A touch screen sits behind a sloped front panel and has to be held against a foam gasket.

Datum: the panel's inner face and the screen's centre.
- The screen is 106 x 68. With the foam squeezed from 3 to 2 mm, as it should be, the screen's back lies 11.5 mm behind the panel.
- Four M3 screws, on a pattern of 140 x 50, come from behind and pull into threaded inserts beyond the panel.
- A four-pole plug enters the middle of the screen's back, in a pocket of 12.5 x 5.9; it must be reachable with the screen in place.
- The screen is pressed by fingers, so its back needs support on both sides of the plug.
- Dry, indoors, inside an earthed housing.
- Yearly need: 300.

A hat-shaped strip does the job in one piece: two feet on the panel, two legs, and a crown across the screen's back. It is laser cut from 1.5 mm galvanised steel and bent four times, which needs no painting.

The crown's inner face lies 11.5 mm behind the feet, so tightening the screws until the feet seat sets the foam's squeeze without measuring. The strip is 68 wide, as high as the screen, and supports it over its full height at both sides.

The legs clear the screen by 2.25 mm each side. A window of 50 x 30 in the crown leaves room for the plug and fingers. The screw holes are slots of 4.9 x 3.4 along the strip, because four bends add up their errors in that direction. They start 9 mm from the bends, clear of the brake's die.

The part in CadQuery (millimetres):

```python
"""Screen retainer."""

import cadquery as cq

STEEL = 1.5
SCREEN = (106, 68)
SCREEN_T = 14
SEAT_DEPTH = 3
FOAM_SQUEEZED = 2
BEZEL_SCREWS = (140, 50)
CLEAR = {3: 3.4, 4: 4.5, 5: 5.5}
SCREEN_BACK = SEAT_DEPTH - FOAM_SQUEEZED - SCREEN_T


def mirrored(half):
    return [(-x, y) for x, y in reversed(half)] + half


leg, end = SCREEN[0] / 2 + 3, BEZEL_SCREWS[0] / 2 + 8
front = mirrored([(leg - STEEL / 2, SCREEN_BACK + STEEL), (leg - STEEL / 2, 0), (end, 0)])
back = mirrored([(leg + STEEL / 2, SCREEN_BACK), (leg + STEEL / 2, -STEEL), (end, -STEEL)])
bends = cq.selectors.BoxSelector(
    (-leg - STEEL, -SCREEN[1], SCREEN_BACK - 1), (leg + STEEL, SCREEN[1], 1)
)

retainer = (
    cq.Workplane("XZ")
    .polyline(front + back[::-1])
    .close()
    .extrude(SCREEN[1] / 2, both=True)
)
# inside of the bends, then outside
retainer = retainer.edges("|Y").edges(bends).edges("not (>Z or <Z)").fillet(STEEL)
retainer = retainer.edges("|Y").edges(bends).edges(">Z or <Z").fillet(2 * STEEL)

window = cq.Workplane("XY").rect(50, 30).extrude(SCREEN_BACK).edges("|Z").fillet(4)
slots = (
    cq.Workplane("XY")
    .rarray(*BEZEL_SCREWS, 2, 2)
    .slot2D(CLEAR[3] + 1.5, CLEAR[3])
    .extrude(SCREEN_BACK)
)

result = retainer.cut(window).cut(slots)
```
